- Sets the angle between two aluminium castings at the front of a motor, and carries protective earth from one to the other.
- The castings meet on a flat face. Each has a bare 4 mm hole, 7 mm deep, at radius 58 mm; one is reamed, the other only drilled. All other faces near the joint may be painted or gasketed.
- A 100 mm register centres the joint and four M6 screws clamp it. If they slipped, 26 N m would reach this piece: 450 N in shear.
- It is pressed into the reamed hole first, and the second casting is then pushed over it.
- It must touch both holes without play over the motor's life.
- One per motor, 20,000 a year.

Earth contact without play in a merely drilled hole rules out a solid pin, which would either rattle or need a second reamed hole. A slotted spring pin closes to suit each hole and keeps pressing on bare metal. It is a standard item, ISO 8752, 4 x 12, rolled from spring steel.

At 12 mm it leaves 2 mm free in the 14 mm of hole, so it can't hold the joint open. The wall is 0.8 mm and the slot 0.5 mm when fitted. That section has about 7.6 mm² of steel, so 450 N gives 59 MPa, which is little for spring steel. Both ends taper to 3.2 mm over 0.75 mm, so the pin finds the second hole by itself.

The model, in FreeCAD:

```python
"""Dowel."""

import FreeCAD as App
import Part
from FreeCAD import Vector

DOWEL_D = 4
DOWEL_LEN = 12
DOWEL_WALL, DOWEL_SLOT, DOWEL_TIP = 0.8, 0.5, 0.75


def half_section(*points):
    """The outline (radius, z) of a round piece."""
    corners = [Vector(r, 0, z) for r, z in points]
    return Part.Face(Part.makePolygon(corners + corners[:1]))


length = DOWEL_LEN

rim, bore = DOWEL_D / 2, DOWEL_D / 2 - DOWEL_WALL
section = half_section(
    (bore, 0),
    (rim - DOWEL_WALL / 2, 0),
    (rim, DOWEL_TIP),
    (rim, length - DOWEL_TIP),
    (rim - DOWEL_WALL / 2, length),
    (bore, length),
)
dowel = section.revolve(Vector(0, 0, 0), Vector(0, 0, 1), 360)
slot = Part.makeBox(DOWEL_D, DOWEL_SLOT, length, Vector(0, -DOWEL_SLOT / 2, 0))
dowel = dowel.cut(slot)

result = dowel
Part.show(result)
```
